In a toy's gearbox this wheel takes the drive from a worm and passes it on at 3:1; it turns at 220 rpm on a fixed 2.5 mm steel pin, between a 5 mm boss and the pin's head 5.7 mm in front of it. The worm is acetal, single start, module 0.5, 5 mm pitch diameter and 20° pressure angle, its groove 0.06 mm wider than half the pitch, with its axis square to the pin, 8.5 mm away and 1.4 in front of the boss; the next wheel, also acetal, has 30 teeth of module 0.6, shifted by −0.3, 12 mm away and 2.9 to 5.4 in front of the boss. With the toy's arm held, the wheel carries about 5 mN m; it is greased, and 100,000 are needed a year.

A centre distance of 8.5 mm leaves 12 mm of pitch diameter, so 24 teeth of module 0.5. The 3:1 step asks for a 10-tooth pinion of module 0.6, moulded on in one piece. Acetal runs well on the steel pin; against the acetal worm and next wheel it wears sooner, and depends on the grease. All teeth lie in one mould half.

The teeth are straight. The worm's thread leans by 5.7°, about 0.1 mm at each edge of the 2.3 mm face. The groove widens there too, as the round worm falls away, so the lean takes up only some 0.07 mm of play. The teeth are thinned by 0.08 mm and the worm's groove gives 0.06 mm, which leaves about 0.07 mm of backlash. The contact area is small, but so is the load.

The pinion's teeth are shifted by +0.3, which thickens their roots and matches the mate. At 5 mN m they carry 1.7 N, some 5 MPa. Over the 2.7 mm bore about 1 mm of wall remains.

The hub is 5.3 mm long and has 0.4 mm of end play. The web is sunk by 0.5 mm on the boss side, so the gate's mark cannot rub there.

The model, in FreeCAD:

```python
"""Worm wheel. z = 0 is the hub's face toward its boss, and z runs forward to the pin's head."""

import math
import FreeCAD as App
import Part
from FreeCAD import Vector

LEAD_IN = 0.3
WORM_MODULE = 0.5
WORM_WHEEL_TEETH = 24
PINION_TEETH = 10
FAST_MODULE = 0.6
SHIFT = 0.3
PRESSURE_ANGLE, BACKLASH, WORM_BACKLASH = 20, 0.12, 0.16
HUB_D = 5
HUB_L = 5.3
PIN_BORE = 2.7
WORM_WHEEL_W, WORM_WHEEL_RIM_D, WORM_WHEEL_RECESS = 2.3, 9, 0.5  # a sunk web keeps the gate's vestige off the thrust face


def polar(length, angle):
    return Vector(length * math.cos(math.radians(angle)), length * math.sin(math.radians(angle)), 0)


def hole(diameter, start, end):
    """A cored hole with a lead-in at its start."""
    bore = Part.makeCylinder(diameter / 2, start - end, Vector(0, 0, end))
    lead_in = Part.makeCone(diameter / 2, diameter / 2 + LEAD_IN, LEAD_IN, Vector(0, 0, start - LEAD_IN))
    return bore.fuse(lead_in)


def ring(inner_d, outer_d, height):
    return Part.makeCylinder(outer_d / 2, height).cut(Part.makeCylinder(inner_d / 2, height))


def teeth(module, count, shift, backlash=BACKLASH):
    """An involute wheel with a tooth on +x; each wheel of a pair gives half the backlash."""
    alpha, pitch_r = math.radians(PRESSURE_ANGLE), module * count / 2
    base_r, tip_r, root_r = pitch_r * math.cos(alpha), pitch_r + module * (1 + shift - (0.1 if shift > 0 else 0)), pitch_r - module * (1.25 - shift)
    half = (module * (math.pi / 2 + 2 * shift * math.tan(alpha)) - backlash / 2) / (2 * pitch_r) + math.tan(alpha) - alpha

    def flank(radius, tooth, side):
        roll = math.acos(min(base_r / radius, 1))
        return polar(radius, 360 * tooth / count + side * math.degrees(half - math.tan(roll) + roll))

    start_r = max(base_r, root_r)
    edges = []
    for k in range(count):
        if root_r < base_r:
            edges.append(Part.LineSegment(flank(root_r, k, -1), flank(base_r, k, -1)).toShape())
        edges.append(Part.Arc(*[flank(start_r + (tip_r - start_r) * t, k, -1) for t in (0, 0.45, 1)]).toShape())
        edges.append(Part.Arc(flank(tip_r, k, -1), polar(tip_r, 360 * k / count), flank(tip_r, k, 1)).toShape())
        edges.append(Part.Arc(*[flank(start_r + (tip_r - start_r) * t, k, 1) for t in (1, 0.45, 0)]).toShape())
        if root_r < base_r:
            edges.append(Part.LineSegment(flank(base_r, k, 1), flank(root_r, k, 1)).toShape())
        edges.append(Part.Arc(flank(root_r, k, 1), polar(root_r, 360 * (k + 0.5) / count), flank(root_r, k + 1, -1)).toShape())
    return Part.Face(Part.Wire(edges))


gear = teeth(WORM_MODULE, WORM_WHEEL_TEETH, 0, WORM_BACKLASH).extrude(Vector(0, 0, WORM_WHEEL_W))
gear = gear.cut(ring(HUB_D, WORM_WHEEL_RIM_D, WORM_WHEEL_RECESS))
pinion = teeth(FAST_MODULE, PINION_TEETH, SHIFT).extrude(Vector(0, 0, HUB_L - WORM_WHEEL_W))
pinion.translate(Vector(0, 0, WORM_WHEEL_W))
gear = gear.fuse(pinion).removeSplitter()
gear = gear.cut(hole(PIN_BORE, HUB_L, 0)).removeSplitter()

result = gear
Part.show(result)
```
